In a hydraulic stacker the fixed end of the lifting chain needs something to pull on. This part spans the mast behind the cylinder and also steadies the cylinder's upper half.

Datum: the vertical plane of the cylinder ears' rear faces, at mid-span.

- Ends: welded to two vertical steel plates, 50 mm high, with inner faces 448.4 mm apart.
- Chain anchor: a vertical M12 stud at mid-span, 17.8 mm behind the datum, with nuts above and below. A turned spacer can fill any hollow it passes.
- Cylinder ears: 9.5 mm plates in front of the datum, with upright slots for M8 bolts 45 mm either side of mid-span, at the part's mid-height. The bolt heads go on this part's side and need a spanner.
- Pull: 5.6 kN upward in the overload test.
- The mast is plated after welding.
- Yearly need: 2,000.

The chain pulls at mid-span, so bending decides the section. Taken as simply supported, the moment is 5.6 kN × 448.4 mm / 4 = 628 N·m.

I use a sawn S355 channel, 44.45 mm high and 31.75 mm deep with 4.76 mm walls. Its web lies on the datum plane and its flanges point backward. The stud passes through both flanges in 12.5 mm holes. At that weakest section the modulus is about 4,020 mm³, which gives 156 MPa.

That is bending alone. The stud also pulls about 27 mm behind the channel's shear centre, which twists the bar with some 150 N·m. An open channel is weak against twist, so the bolted ears must pass it to the cylinder. With 20 mm from bolt to ear edge, that is about 3.8 kN on each M8 bolt, so both must be tight before the chain is loaded.

A turned spacer, 34.9 mm long, must fill the hollow round the stud. Without it the nuts would pinch the flanges, and the lower flange alone would take the pull, at about 440 MPa where it meets the web. That is beyond the 355 MPa yield of S355. With the spacer both flanges share the pull, at about 220 MPa each.

A closed tube would hide the ear bolts. The open back of the channel lets a spanner reach their heads, and lets plating liquid run out. The two 9 mm bolt holes go through the web at mid-height, where bending stress is lowest. The channel is cut square to 448.4 mm to fit between the mast plates, so it needs only sawing and drilling before the weld.

The part in FreeCAD (millimetres):

```python
"""Crossbar."""

import FreeCAD as App
import Part
from FreeCAD import Vector

T5 = 4.76
T8 = 7.94
SIDES = (-1, 1)
BOLT_HOLE = 9
POST_D = 31.75
POST_Y = 248
INNER = POST_Y - POST_D / 2  # the mast plates at the bar's ends lie against the inner sides of the mast's posts
BAR_H = 44.45
BAR_W = 31.75
BAR_L = 2 * (INNER - T8)
ANCHOR_HOLE = 12.5
RAM_X = -23
TANK_D = 60.325
BAR_X = RAM_X - TANK_D / 2
EAR_Y = 45
CHAIN_R = 48

bar = Part.makeBox(BAR_W, BAR_L, BAR_H, Vector(-BAR_W, -BAR_L / 2, -BAR_H / 2))
channel = Part.makeBox(
    BAR_W,
    BAR_L,
    BAR_H - 2 * T5,
    Vector(-T5 - BAR_W, -BAR_L / 2, -BAR_H / 2 + T5),
)
anchor_hole = Part.makeCylinder(
    ANCHOR_HOLE / 2, 2 * BAR_H, Vector(RAM_X - CHAIN_R - BAR_X, 0, -BAR_H)
)
bolt_holes = [
    Part.makeCylinder(
        BOLT_HOLE / 2, 2 * BAR_W, Vector(-BAR_W, side * EAR_Y, 0), Vector(1, 0, 0)
    )
    for side in SIDES
]

result = bar.cut(channel).cut(anchor_hole).cut(bolt_holes)
Part.show(result)
```
